This is the pivot housing at the tool end of a robot's boom. It joins two steel side plates, each 10 mm thick and 100 mm apart inside, and will be welded to both. The parts that swing outside the plates leave a little over 120 mm between them.

A 40 mm pin turns in it through a limited angle. Use two wrapped bronze bushes, 44 mm outside and 40 mm long, and two grease seals, 50 mm outside and 4 mm wide. The pin has no grease drilling, so grease must get in another way; our standard nipple has an M10x1 thread.

The tilt mechanism can load the pivot with 61 kN in any direction across the pin. Concrete slurry runs over it daily. There are two in each machine, so 300 a year.

A sleeve turned from thick-walled S355 tube welds well to the plates and wastes little material. It is 120 mm long, flush with both plates' outer faces, and 64 mm in diameter. That leaves 10 mm of wall round the bushes and 7 mm round the seals.

The bushes carry 61,000 / (2 × 40 × 40) = 19 MPa. They sit near the ends, close to the plates, with a 31 mm room between them. A radial M10x1 hole at mid-length feeds grease into that room. It then works outward through the bushes and past the seals, and takes the grit with it.

Each end has a seal seat 4.5 mm deep. The 44 mm seat is bored only after welding, because the heat would pull a finished bore out of round. A sleeve turned straight to 44 mm would have nothing left to bore. The program therefore draws the sleeve as it goes to the welder, turned to 42 mm there, which leaves 1 mm a side. The chamfers at the ends of this bore are 1.6 mm, so that 0.6 mm remains after boring to lead the bushes in.

The part in CadQuery (millimetres):

```python
"""Nose boss."""

import cadquery as cq

M10 = 10
MAIN_PIN = 50
LINK_PIN = 40
SMALL_PIN = 30
BUSH = {MAIN_PIN: (55, 40), LINK_PIN: (44, 40), SMALL_PIN: (34, 30)}  # ISO 3547 wrapped bushes: seat H7, length
SEAL_RIM = 5
SEAL_SEAT = 4.5
NIPPLE = (M10, 1, 5.5)
LOCKED_BOSS = {MAIN_PIN: 80, LINK_PIN: 70}
BOOM_W = 120
BORE_STOCK = 1  # a side, left in the bushes' seat and bored out after welding


def greased_boss(outside, d, width):
    """A boss with its own grease nipple, on +x."""
    seat = BUSH[d][0] - 2 * BORE_STOCK
    seal = d + 2 * SEAL_RIM
    smallest = cq.selectors.RadiusNthSelector(0)
    boss = (
        cq.Workplane("XY")
        .cylinder(width, outside / 2)
        .edges("%CIRCLE").chamfer(1)
        .faces(">Z").workplane().hole(seat)
        .faces(">Z").workplane().hole(seal, SEAL_SEAT)
        .faces("<Z").workplane().hole(seal, SEAL_SEAT)
        .edges("%CIRCLE").edges(smallest).chamfer(0.6 + BORE_STOCK)
        .faces(">Z or <Z").edges(smallest).chamfer(0.5)
    )
    nipple = cq.Workplane("YZ").circle(NIPPLE[0] / 2).extrude(outside)
    return boss.cut(nipple)


NOSE_BOSS = LOCKED_BOSS[LINK_PIN] - 6, LINK_PIN, BOOM_W

result = greased_boss(*NOSE_BOSS)
```
